Design the pin that carries a free-running wheel in its fork on an underwater cleaning robot. Measured from the middle of the wheel, the fork's cheeks run from 7.9 to 11.1 mm on both sides. The outer cheek has a 6.2 mm hole, the inner one 5.2 mm, and the wheel's bore is 6.3 mm at its narrowest. The pin goes in from outside when the fork is already mounted. Nobody can reach its far end, as a wall stands 17 mm from the wheel's middle. Expect sand, chlorinated water and at worst 60 N on the wheel. Two per robot make 60,000 a year.

With the far end out of reach, the pin has to lock itself. I mould it in acetal, which slides well and springs back, with an 11.4 mm head and a split, barbed tip.

The shank is 6 mm through the outer cheek and the wheel, then 5 mm through the inner cheek. The barbs stand 3 mm from the axis, against a hole radius of 2.6 mm. They are only 3.5 mm wide, so each leg has to move in by 0.5 mm. The slit is about 1.8 mm wide there and widens toward the tip, so the barbs pass before the legs meet. On a 9 mm leg, 2.4 mm deep at its root, the strain is 1.5 x 2.4 x 0.5 / 81 = 2.2 %.

A 3 mm bore from the tip keeps the walls even. At 60 N the inner cheek takes 30 N, about 3 MPa in shear across the split section.

The model, in build123d:

```python
"""Side axle. z = 0 is the underside of its head, 11.25 mm outward from the wheel's middle; the split end points to -z."""

import math
from build123d import *

AXLE_D = 6
AXLE_TIP_D = 5
CHEEK = 3
SIDE_GAP = 8
SIDE_FLOAT = 0.25


def box(x0, x1, y0, y1, z0, z1):
    return Solid.make_box(abs(x1 - x0), abs(y1 - y0), abs(z1 - z0), Plane((min(x0, x1), min(y0, y1), min(z0, z1))))


def post(x, y, z0, z1, d, draft=0.6):
    """A round boss or core pin, d across at z0, that narrows toward z1 by its draft."""
    place = Plane((x, y, z0), x_dir=(1, 0, 0), z_dir=(0, 0, z1 - z0))
    less = abs(z1 - z0) * math.tan(math.radians(draft))
    return Solid.make_cone(d / 2, d / 2 - less, abs(z1 - z0), place) if draft else Solid.make_cylinder(d / 2, abs(z1 - z0), place)


def turned(points):
    """A solid of revolution about z from its half section (r, z)."""
    return Solid.revolve(Face(Wire.make_polygon([(r, 0, z) for r, z in points])), 360, Axis.Z)


def prism(points, along):
    return Solid.extrude(Face(Wire.make_polygon(points)), Vector(along))


SIDE_SEAT = SIDE_GAP + CHEEK + SIDE_FLOAT
AXLE_BORE = 24.5
SLIT_LENGTH, SLIT_ROOT, SLIT_MOUTH, BARB_WIDTH = 9, 1.2, 2, 3.5  # the slit widens toward the tip, so that the barbs pass before the legs meet
gap = SIDE_GAP
seat = SIDE_SEAT

r, tip, step, grip = AXLE_D / 2, AXLE_TIP_D / 2, seat + gap - 0.5, 2 * seat
floor = AXLE_BORE - grip - 2.6
with BuildPart() as part:
    add(turned([(0, 3), (5, 2.8), (5.6, 2.2), (5.7, 0), (r, 0), (r, -step), (tip, -step), (tip, -grip), (r, -grip), (r, -grip - 0.5), (tip - 0.3, -grip - 2.6), (0, -grip - 2.6)]))
    add(post(0, 0, -grip - 2.6, floor, 3, 0.7), mode=Mode.SUBTRACT)
    if floor < -5:
        add(post(0, 0, 3.5, floor + 2, 2.8), mode=Mode.SUBTRACT)
    slit = [(-SLIT_ROOT / 2, SLIT_LENGTH), (SLIT_ROOT / 2, SLIT_LENGTH), (SLIT_MOUTH / 2, -3), (-SLIT_MOUTH / 2, -3)]
    add(prism([(-5, y, z - grip) for y, z in slit], (10, 0, 0)), mode=Mode.SUBTRACT)
    add([box(side * BARB_WIDTH / 2, side * 5, -5, 5, -grip - 3, -grip + 0.01) for side in (1, -1)], mode=Mode.SUBTRACT)

result = part.part
```
